One frame must align a screwdriver's drives. Datum: spindle axis (x rearward, y across), housing underside (z); mm.

- Nose, top z 13: M4 at x −24/52, y ±16.5; 3 mm dowels at x 58.5/−24, y 0.
- Gearhead above z 55: four M4, 35 circle, 45°; 25 mm quill through.
- Housing seats, y −10, z 20.5 to 47.5: M4 at x −24/44, z 25/43; 3 mm dowels, z 34.
- Rods, 5 mm: (20.5, ±10.5), to z 54. Pins, 4 mm studs: (33, ±16), from z 55 down to 45.5, M4 nuts below.
- Carriage: y ±17 from x −17 to 28, y ±8 on to x 38, passes through up to z 47.5; its nut, 8 x 15.5 at x 33, to z 52.
- Sensor, x 40: M2.5 at y 11.5, z 30/38. Barrier angle, x 48: M3 at y −3/9, z 48.5.
- Lead sleeve, 8 mm: (52, 0).

Loads: 100 N upward, 3.3 Nm, 100 N sideways at z −185. Yearly: 400.

Everything here has to line up, so I make a closed frame from one 6061 billet: a 5 mm foot for the nose, a 6 mm shelf for the gearhead, and two 8 mm posts that bolt to the housing. Milling cuts the seats in a solid piece, with no joints to shift.

The foot's opening is 35 mm wide, which leaves the carriage 0.5 mm a side. The shelf has a 10 x 17 mm window where the nut rises into it.

Each dowel pair gets a 3.02 mm hole and a slot 4 mm long that points at the hole. The hole sets the place and the slot the angle, so the dowels' spacing can vary.

The sideways load is the hard one: 100 N x 219 mm = 21.9 Nm at the posts. The further screw on each post takes about 470 N of it, plus up to 32 N direct, easy for M4. Gearhead screws are countersunk, so the carriage can rise close under the shelf.

The model, in FreeCAD:

```python
"""Drive bracket. A closed frame: the foot carries the nose, the shelf the gearhead, the rods' upper ends and the pins."""

import FreeCAD as App
import Part
from FreeCAD import Vector
from math import cos, radians, sin, sqrt, tan

UP = Vector(0, 0, 1)
DOWN = Vector(0, 0, -1)
FRONT = Vector(-1, 0, 0)
FAR = Vector(0, 1, 0)
PITCH = {2: 0.4, 2.5: 0.45, 3: 0.5, 4: 0.7, 6: 1, 13.5: 0.75, 19: 1}
CLEAR = {2: 2.4, 2.5: 2.9, 3: 3.4, 4: 4.5, 6: 6.6}
SUNK_HEAD = 2.24  # ISO 10642 head, in diameters
DRILL_POINT, REAM_STOCK, REAM_RUNOUT = 140, 0.2, 0.8
LEAD_IN = 0.4
GAP = 0.1
SNUG = 0.02
DOWEL_SEAT_D, DOWEL_SEAT_DEPTH, DOWEL_SLOT_L = 3 + SNUG, 4, 4  # the bracket slips over each pair of ISO 2338 3 m6 dowels by a hole and a slot
DOWEL_MOUTH = DOWEL_SEAT_D + 2 * LEAD_IN
POCKET_R = 4.5
BARREL_R = 21
HEAD_FRONT, HEAD_REAR, HEAD_TOP, HEAD_R = -28, 62, 13, 3
CAVITY_R = 17.5
NOSE_SCREWS = [(x, y) for x in (-24, 52) for y in (-16.5, 16.5)]
NOSE_DOWELS = [(58.5, 0), (-24, 0)]
RODS = [(20.5, -10.5), (20.5, 10.5)]
ROD_D = 5
ROD_MOUTH = 6.2
LEAD_X = 33
PINS_Y = (-16, 16)
PIN_STUD_D = 4
SENSOR_Y = 11.5
SENSOR_SCREWS_Z = (30, 38)
ANGLE_SCREWS = [(-3, 48.5), (9, 48.5)]
FOOT_TOP, SHELF_Z, SHELF_TOP, BRACKET_R = 18, 49, 55, 3
POST_W, POST_SEAT, POSTS, POST_SCREWS_Z, POST_DOWEL_Z = 8, -10, [(-24, 12), (44, 17)], (25, 43), 34  # posts: x, far face
WIRE_WAY_X = 52
WIRE_WAY_D = 7.6
NUT_WINDOW = (10, 17)
SHELF_REAR = POSTS[1][0] + POST_W / 2
GEAR_D = 42
GEAR_PCD = 35
QUILL_D = 25


def circle_of(diameter, count, start=0):
    return [(diameter / 2 * cos(radians(start + 360 / count * k)), diameter / 2 * sin(radians(start + 360 / count * k))) for k in range(count)]


def at_z(points, z):
    return [Vector(x, y, z) for x, y in points]


def at_y(points, y):
    return [Vector(x, y, z) for x, z in points]


def at_x(points, x):
    return [Vector(x, y, z) for y, z in points]


GEAR_SCREWS = circle_of(GEAR_PCD, 4, 45)
POST_SCREWS, POST_DOWELS = [(x, z) for x, _ in POSTS for z in POST_SCREWS_Z], [(x, POST_DOWEL_Z) for x, _ in POSTS]


def holes(kind, d, depth, way, spots, blind=False, counterbore=(), countersink=0):
    """Like holes that start at their spots and run one way: drilled, reamed, tapped, or flat-bottomed."""
    drill_d, drill_depth = d, depth
    if kind == "tap":
        drill_d, drill_depth = d - PITCH[d], depth + 2 * PITCH[d]
    elif kind == "ream":
        drill_d, drill_depth = round(d - REAM_STOCK, 1), depth + REAM_RUNOUT
    tools = []
    for spot in spots:
        tools.append(Part.makeCylinder(d / 2, depth, spot, way))
        if counterbore:
            tools.append(Part.makeCylinder(counterbore[0] / 2, counterbore[1], spot, way))
        if countersink:
            tools.append(Part.makeCone(countersink / 2, 0, countersink / 2, spot, way))
        if blind:
            r = drill_d / 2
            tools.append(Part.makeCylinder(r, drill_depth, spot, way))
            tools.append(Part.makeCone(r, 0, r / tan(radians(DRILL_POINT / 2)), spot + way * drill_depth, way))
    return tools


BRACKET_HOLES = {
    "nose screws": holes("drill", CLEAR[4], FOOT_TOP - HEAD_TOP, UP, at_z(NOSE_SCREWS, HEAD_TOP)),
    "nose dowel": holes("ream", DOWEL_SEAT_D, FOOT_TOP - HEAD_TOP, UP, at_z(NOSE_DOWELS[:1], HEAD_TOP), True, countersink=4),
    "wire way": holes("drill", WIRE_WAY_D, FOOT_TOP - HEAD_TOP, UP, [Vector(WIRE_WAY_X, 0, HEAD_TOP)]),
    "gearhead screws": holes("drill", CLEAR[4], SHELF_TOP - SHELF_Z, UP, at_z(GEAR_SCREWS, SHELF_Z), countersink=4 * SUNK_HEAD),
    "rod seats": holes("ream", ROD_D + SNUG, SHELF_TOP - SHELF_Z, UP, at_z(RODS, SHELF_Z), countersink=ROD_MOUTH),
    "guide pins": holes("ream", PIN_STUD_D + SNUG, SHELF_TOP - SHELF_Z, DOWN, [Vector(LEAD_X, y, SHELF_TOP) for y in PINS_Y]),
    "post screws": holes("drill", CLEAR[4], POSTS[1][1] - POST_SEAT, FAR, at_y(POST_SCREWS, POST_SEAT)),
    "post dowel": holes("ream", DOWEL_SEAT_D, DOWEL_SEAT_DEPTH, FAR, at_y(POST_DOWELS[:1], POST_SEAT), True, countersink=DOWEL_MOUTH),
    "sensor screws": holes("drill", CLEAR[2.5], POST_W, FRONT, [Vector(SHELF_REAR, SENSOR_Y, z) for z in SENSOR_SCREWS_Z], counterbore=(5, 3)),
    "sensor bracket screws": holes("tap", 3, 6, FRONT, at_x(ANGLE_SCREWS, SHELF_REAR), True)}


def outline(corners):
    """A face through corners (u, v) or (u, v, radius). Rounded corners are right angles."""
    points = [Vector(c[0], c[1], 0) for c in corners]
    bends = []
    for k, corner in enumerate(corners):
        p = points[k]
        radius = corner[2] if len(corner) > 2 else 0
        before = (points[k - 1] - p).normalize()
        after = (points[(k + 1) % len(points)] - p).normalize()
        bends.append((p + before * radius, p + (before + after) * (radius * (1 - sqrt(0.5))), p + after * radius, radius))
    edges = []
    for (start, middle, end, radius), following in zip(bends, bends[1:] + bends[:1]):
        if radius:
            edges.append(Part.Arc(start, middle, end).toShape())
        edges.append(Part.LineSegment(end, following[0]).toShape())
    return Part.Face(Part.Wire(edges))


def d_outline(radius, rear):
    """Half round about the spindle in front, straight sides."""
    front = Part.Arc(Vector(0, radius, 0), Vector(-radius, 0, 0), Vector(0, -radius, 0)).toShape()
    sides = Part.makePolygon([Vector(0, -radius, 0), Vector(rear, -radius, 0), Vector(rear, radius, 0), Vector(0, radius, 0)])
    return Part.Face(Part.Wire([front] + sides.Edges))


def box_outline(u0, v0, u1, v1, radius):
    return outline([(u0, v0, radius), (u1, v0, radius), (u1, v1, radius), (u0, v1, radius)])


def dowel_slot_outline(outset=0, z=0):
    """The second dowel's slot points at the first dowel: its flanks set the angle, and its length takes up the error in their distance."""
    r = DOWEL_SEAT_D / 2 + outset
    half = (DOWEL_SLOT_L - DOWEL_SEAT_D) / 2
    a, b, c, d = Vector(-half, -r, z), Vector(half, -r, z), Vector(half, r, z), Vector(-half, r, z)
    return Part.Wire([
        Part.LineSegment(a, b).toShape(),
        Part.Arc(b, Vector(half + r, 0, z), c).toShape(),
        Part.LineSegment(c, d).toShape(),
        Part.Arc(d, Vector(-half - r, 0, z), a).toShape()])


def dowel_slot():
    """The slot's room with its lead-in, running up from the origin. Both pairs of dowels lie along x."""
    room = Part.Face(dowel_slot_outline()).extrude(UP * DOWEL_SEAT_DEPTH)
    lead_in = Part.makeLoft([dowel_slot_outline(LEAD_IN), dowel_slot_outline(0, LEAD_IN)], True, True)
    return [room, lead_in]


def make_shelf():
    (x, far), half = POSTS[0], POST_W / 2
    height = SHELF_TOP - SHELF_Z
    shelf = d_outline(GEAR_D / 2, SHELF_REAR).extrude(UP * height)
    shelf = shelf.fuse(Part.makeBox(half - x, far - POST_SEAT, height, Vector(x - half, POST_SEAT, 0))).removeSplitter()
    rear = [e for e in shelf.Edges if e.BoundBox.ZLength > 1 and e.CenterOfMass.x > SHELF_REAR - 1]
    shelf = shelf.makeFillet(BRACKET_R, rear)
    pockets = [e for e in shelf.Edges if e.BoundBox.ZLength > 1 and x < e.CenterOfMass.x < -1
               and isinstance(e.Curve, Part.Line)]
    shelf = shelf.makeFillet(POCKET_R, pockets)
    return shelf.translated(Vector(0, 0, SHELF_Z))


def foot_opening():
    return box_outline(-CAVITY_R, -CAVITY_R, SHELF_REAR - POST_W + 0.3, CAVITY_R, BRACKET_R + GAP)


foot = box_outline(HEAD_FRONT, -BARREL_R, HEAD_REAR, BARREL_R, HEAD_R).extrude(UP * (FOOT_TOP - HEAD_TOP))
bracket = foot.translated(Vector(0, 0, HEAD_TOP))
frame = [make_shelf()]
for (x, far), inward in zip(POSTS, (1, -1)):
    back, face = x - inward * POST_W / 2, x + inward * POST_W / 2
    toe, blend = face + inward * (BRACKET_R + 1), BRACKET_R + GAP
    post = outline([(back, FOOT_TOP - 1), (toe, FOOT_TOP - 1), (toe, FOOT_TOP), (face, FOOT_TOP, blend),
                    (face, SHELF_Z, blend), (toe, SHELF_Z), (toe, SHELF_Z + 1), (back, SHELF_Z + 1)])
    post = post.rotated(Vector(0, 0, 0), Vector(1, 0, 0), 90).translated(Vector(0, POST_SEAT, 0))
    frame.append(post.extrude(FAR * (far - POST_SEAT)))
for piece in frame:
    bracket = bracket.fuse(piece).removeSplitter()

opening = foot_opening().extrude(UP * (FOOT_TOP - HEAD_TOP + BRACKET_R + 1))
bracket = bracket.cut(opening.translated(Vector(0, 0, HEAD_TOP)))

through = SHELF_TOP - SHELF_Z + 1
bracket = bracket.cut(Part.makeCylinder(QUILL_D / 2, through, Vector(0, 0, SHELF_Z - 1)))
# room for the lead nut's flange
w, h = NUT_WINDOW
window = box_outline(LEAD_X - w / 2, -h / 2, LEAD_X + w / 2, h / 2, BRACKET_R + GAP).extrude(UP * through)
bracket = bracket.cut(window.translated(Vector(0, 0, SHELF_Z - 1)))
bracket = bracket.cut(Part.makeCone(QUILL_D / 2, QUILL_D / 2 + 0.6, 0.6, Vector(0, 0, SHELF_TOP - 0.6)))

post_slot, nose_slot = at_y(POST_DOWELS[1:], POST_SEAT)[0], at_z(NOSE_DOWELS[1:], HEAD_TOP)[0]
for tool in dowel_slot():
    bracket = bracket.cut(tool.rotated(Vector(0, 0, 0), Vector(1, 0, 0), -90).translated(post_slot))
    bracket = bracket.cut(tool.translated(nose_slot))

for tools in BRACKET_HOLES.values():
    for tool in tools:
        bracket = bracket.cut(tool)

result = bracket.removeSplitter()
Part.show(result)
```
